- Closes the oil chamber of a slurry pump from below and holds the lower seat of its shaft seal. Heights are from the pump room's ceiling, upward.
- Casing: a 104 mm hole up to 4 mm, then a 120 mm bore.
- Bearing tower: its 120 mm spigot ends at 8 mm. Above that its chamber is 90 mm in bore.
- Chamber drain: its lowest edge is at 21.5 mm, and all the oil must reach it.
- Seal seat: 48 mm in diameter and 7 mm high, with its underside at 17 mm.
- Shaft: 32 mm, turning at 2,200 rpm.
- Impeller: passes 1.7 mm below the ceiling.
- Slurry at 3 bar below, oil above.
- 40 a year.

Pressure does part of the holding. Slurry at 3 bar, from the 36 mm shaft hole out to a 90 mm seal, lifts the plate with 1.6 kN, and a rim 119 mm across passes that into the tower's spigot. The rim is 3.9 mm thick in a 4 mm gap between casing and tower, so the plate needs no screws and can't stop the tower from seating.

It is turned from a slug of 304, as slurry reaches its underside. A 103.5 mm boss fills the casing's hole and ends level with the ceiling, clear of the impeller.

Above the rim, an 89.95 mm body enters the chamber. Its O-ring groove is 2 mm deep, which squeezes 2.5 mm cord by a fifth. The body's top is at 21.5 mm, level with the drain's lowest edge, so no oil stays behind. A 56 mm collar rises to 24 mm round the seal's seat, which rests on a 3 mm lip. The shaft passes through a 36 mm hole with 2 mm all round.

The model, in FreeCAD:

```python
"""Seal plate."""

import FreeCAD as App
import Part
from FreeCAD import Vector

LEAD_IN = 0.5
RUN = 0.05  # play of a running or slip fit, taken off the shaft
JOINT_GAP = 1.7
RING_GROOVE_W, RING_GROOVE_DEPTH = 3.3, 2
BASE_Z = 148
BASE_T = 8
WEAR_T = 6
WEAR_Z = BASE_Z + BASE_T + WEAR_T
CASING_Z = WEAR_Z + JOINT_GAP
CASING_H = 75
ROOM_H = 57
CEILING_Z, TOWER_Z = CASING_Z + ROOM_H, CASING_Z + CASING_H
TOWER_FLANGE_T = 16
TOWER_SPIGOT = 120
CHAMBER_D, CHAMBER_PLUG, PLATE_BOSS, PLATE_STEP, PLATE_RECESS_D, PLATE_RECESS_H = 90, 10, 104, 4, 60, 14
SEAT_BOSS_D = 56
SEAL_D = 32
SEAL_SEAT_D = 48
SEAL_SEAT_H = 7
SEAL_LIP = 3


def round_body(outline, edge=LEAD_IN):
    """A body of revolution about z from its half section (diameter, z), counter-clockwise, its outer edges chamfered."""
    corners = [Vector(d / 2, 0, z) for d, z in outline]
    points = []
    for i, p in enumerate(corners):
        a = (p - corners[i - 1]).normalize()
        b = (corners[(i + 1) % len(corners)] - p).normalize()
        if edge and a.x * b.z - a.z * b.x > 0:
            points += [p - a * edge, p + b * edge]
        else:
            points.append(p)
    face = Part.Face(Part.makePolygon(points + points[:1]))
    return face.revolve(Vector(0, 0, 0), Vector(0, 0, 1), 360)


def tap_drill(d, pitch):
    return round(d - pitch + 0.01, 1)


def groove(root, z, width):
    """The room of a groove round a shaft, from z up."""
    base = Vector(0, 0, z)
    return Part.makeCylinder(root / 2 + 6, width, base).cut(Part.makeCylinder(root / 2, width, base))


def seal_groove(d, z):
    """The room for an O-ring of 2.5 mm cord on a spigot of d."""
    return groove(d - 2 * RING_GROOVE_DEPTH, z - RING_GROOVE_W / 2, RING_GROOVE_W)


PLATE_GROOVE_Z = 2 * PLATE_STEP + 4.5
CHAMBER_BORE = tap_drill(CHAMBER_PLUG, 1)
CHAMBER_FLOOR = (TOWER_FLANGE_T - CHAMBER_BORE) / 2

floor, seat = TOWER_Z + CHAMBER_FLOOR - CEILING_Z, PLATE_RECESS_H + SEAL_LIP
body = round_body([
    (PLATE_RECESS_D, 0),
    (PLATE_BOSS - 0.5, 0),
    (PLATE_BOSS - 0.5, PLATE_STEP),
    (TOWER_SPIGOT - 1, PLATE_STEP),
    (TOWER_SPIGOT - 1, 2 * PLATE_STEP - 0.1),
    (CHAMBER_D - RUN, 2 * PLATE_STEP - 0.1),
    (CHAMBER_D - RUN, floor),
    (SEAT_BOSS_D, floor),
    (SEAT_BOSS_D, seat + SEAL_SEAT_H),
    (SEAL_SEAT_D, seat + SEAL_SEAT_H),
    (SEAL_SEAT_D, seat),
    (SEAL_D + 4, seat),
    (SEAL_D + 4, PLATE_RECESS_H),
    (PLATE_RECESS_D, PLATE_RECESS_H),
])

result = body.cut(seal_groove(CHAMBER_D, PLATE_GROOVE_Z))
Part.show(result)
```
